- Lifts a 0.95 kg reference weight off a balance's cradle and holds it parked; 3,000 a year.
- Datum: its pivot axis, a ⌀6.35 shaft, at mid-width. The arm fits between stops at x ±37.3.
- Weight: lies across, axis 28 mm in front and 3 above. Necks ⌀20 from x ±22.5 to ±37.2, then 45° cones widening outward. A spring adds 6 N downward.
- Cradle: inside x ±28.5; takes the weight after 2.5 mm of drop. The arm must then be clear.
- Cam: ⌀22, axis 24 mm behind, x 19 to 41. Its lowest point moves between 22 and 18 mm below the pivot.
- Pillars 15 mm behind the pivot reach out to x ±10.
- A delicate cell begins 52 mm in front; the weight must not reach it in a 20 g knock.
- Floor 30 mm below the pivot.
- Steel roof 23.6 mm above the pivot, 1.6 above the ⌀38 ends of the parked weight.

I bend one U from 3 mm stainless sheet; plating could shed flakes onto a reference weight. Its sides are 74 mm apart over the outside, so the weight's cones, 0.2 mm beyond each face, centre it.

Each side has a square notch that seats a neck on two lines. In front of it a horn stands 6 mm higher and stops the weight from climbing towards the cell. The roof lets the weight rise only 1.6 mm, so the neck's axis stays 1.4 mm below the horn's top. The cross floor is only 17 mm long, under the pivot, which leaves the space below the weight open for the cradle.

A tongue 16 mm wide, from x 12 to 28, passes the pillar and runs under the cam. The cam's 4 mm become 4 x 28 / 24 = 4.7 mm at the weight, so the arm drops 2.2 mm clear. A 20 g knock puts 225 N on the tongue, 18 mm from its root: 165 MPa, against a yield of 205 MPa.

The model, in FreeCAD:

```python
"""Lift arm. A horn in front of each notch keeps the weight from climbing toward the cell.

The origin is at mid-width, 58 mm in front of the pivot axis and 32 below it; y runs to the rear and z up.
"""

import math
import FreeCAD as App
import Part
from FreeCAD import Vector

SHIELD_H = 55.6
WEIGHT_Y = 30
WEIGHT_D = 38
NECK_D = 20
WEIGHT_Z = SHIELD_H - 1.6 - WEIGHT_D / 2
ARM_X, ARM_Z, ARM_T, ARM_R, ARM_PIVOT, TONGUE_X = 37, 7, 3.04, 4, (58, 32), (12, 28)
CAM_R = 11
CAM_THROW = 2
CAM_AT = (82, ARM_Z + ARM_T + CAM_R + CAM_THROW)
SHAFT_D = 6.35


def outline(corners):
    """A face from corners (x, y) or (x, y, radius)."""
    points = [Vector(c[0], c[1], 0) for c in corners]
    bends = []
    for i, c in enumerate(corners):
        p = points[i]
        if len(c) > 2 and c[2]:
            a = (points[i - 1] - p).normalize()
            b = (points[(i + 1) % len(points)] - p).normalize()
            half = a.getAngle(b) / 2
            reach = c[2] / math.tan(half)
            middle = p + (a + b).normalize() * (c[2] / math.sin(half) - c[2])
            bends.append((p + a * reach, middle, p + b * reach))
        else:
            bends.append((p,))
    edges = []
    for i, bend in enumerate(bends):
        edges.append(Part.LineSegment(bends[i - 1][-1], bend[0]).toShape())
        if len(bend) == 3:
            edges.append(Part.Arc(*bend).toShape())
    return Part.Face(Part.Wire(edges))


def bent(path, thickness, radius):
    """Section of a bent sheet: its path runs along one face, and the metal lies to the left of it."""
    points = [Vector(p[0], p[1], 0) for p in path]
    ways = [(b - a).normalize() for a, b in zip(points, points[1:])]
    lefts = [Vector(-w.y, w.x, 0) * thickness for w in ways]
    turns = [a.cross(b).z > 0 for a, b in zip(ways, ways[1:])]
    near = [path[0], *[(p.x, p.y, radius + thickness * left) for p, left in zip(points[1:], turns)], path[-1]]
    far = [points[0] + lefts[0], *[p + a + b for p, a, b in zip(points[1:], lefts, lefts[1:])], points[-1] + lefts[-1]]
    radii = [0, *[radius + thickness * (not left) for left in turns], 0]
    return outline(near + [(p.x, p.y, r) for p, r in zip(far, radii)][::-1])


def along_y(section, y):
    """A section drawn in x and z, between two values of y."""
    section.Placement = App.Placement(Vector(0, y[0], 0), App.Rotation(Vector(1, 0, 0), 90))
    return section.extrude(Vector(0, y[1] - y[0], 0))


def along_x(section, x):
    """A section drawn in y and z, between two values of x."""
    section.Placement = App.Placement(Vector(x[0], 0, 0), App.Rotation(Vector(1, 1, 1), 120))
    return section.extrude(Vector(x[1] - x[0], 0, 0))


def cross_hole(d, at, x):
    return Part.makeCylinder(d / 2, x[1] - x[0], Vector(x[0], *at), Vector(1, 0, 0))


def vee(centre_z, top):
    """Corners, from the rear, of a square notch that seats the weight's neck at that height."""
    apex = centre_z - NECK_D / math.sqrt(2)
    return [(WEIGHT_Y + top - apex, top, 1), (WEIGHT_Y, apex, 2), (WEIGHT_Y - top + apex, top, 1)]


y, z = ARM_PIVOT
top, rear, front, low = WEIGHT_Z - 3, y + 6, WEIGHT_Y - 16, ARM_Z + ARM_T + ARM_R + 1
*notch, (horn, _, _) = vee(WEIGHT_Z, top)
side = [(front, low, 3), (y - 11, low, 0.8), (y - 11, ARM_Z), (rear, ARM_Z), (rear, z + 6, 5), (y - 6, z + 6, 4), (y - 6, top, 1.5),
        *notch, (horn, top, 1), (horn, WEIGHT_Z + 3, 1.5), (front, WEIGHT_Z + 3, 1.5)]
arm = along_y(bent([(-ARM_X, 45), (-ARM_X, ARM_Z), (ARM_X, ARM_Z), (ARM_X, 45)], ARM_T, ARM_R), (front, rear))
arm = arm.common(along_x(outline(side), (-40, 40)))

# the tongue under the cam, with a round root
(x0, x1), end = TONGUE_X, CAM_AT[0] + 6
tongue = outline([(x0 - 2, rear - 1), (x1 + 1.8, rear - 1), (x1 + 1.8, rear), (x1, rear, 1.5), (x1, end, 2), (x0, end, 2), (x0, rear, 1.5), (x0 - 2, rear)])
tongue.translate(Vector(0, 0, ARM_Z))
arm = arm.fuse(tongue.extrude(Vector(0, 0, ARM_T))).removeSplitter()
arm = arm.cut(cross_hole(SHAFT_D + 0.2, ARM_PIVOT, (-40, 40)))

result = arm
Part.show(result)
```
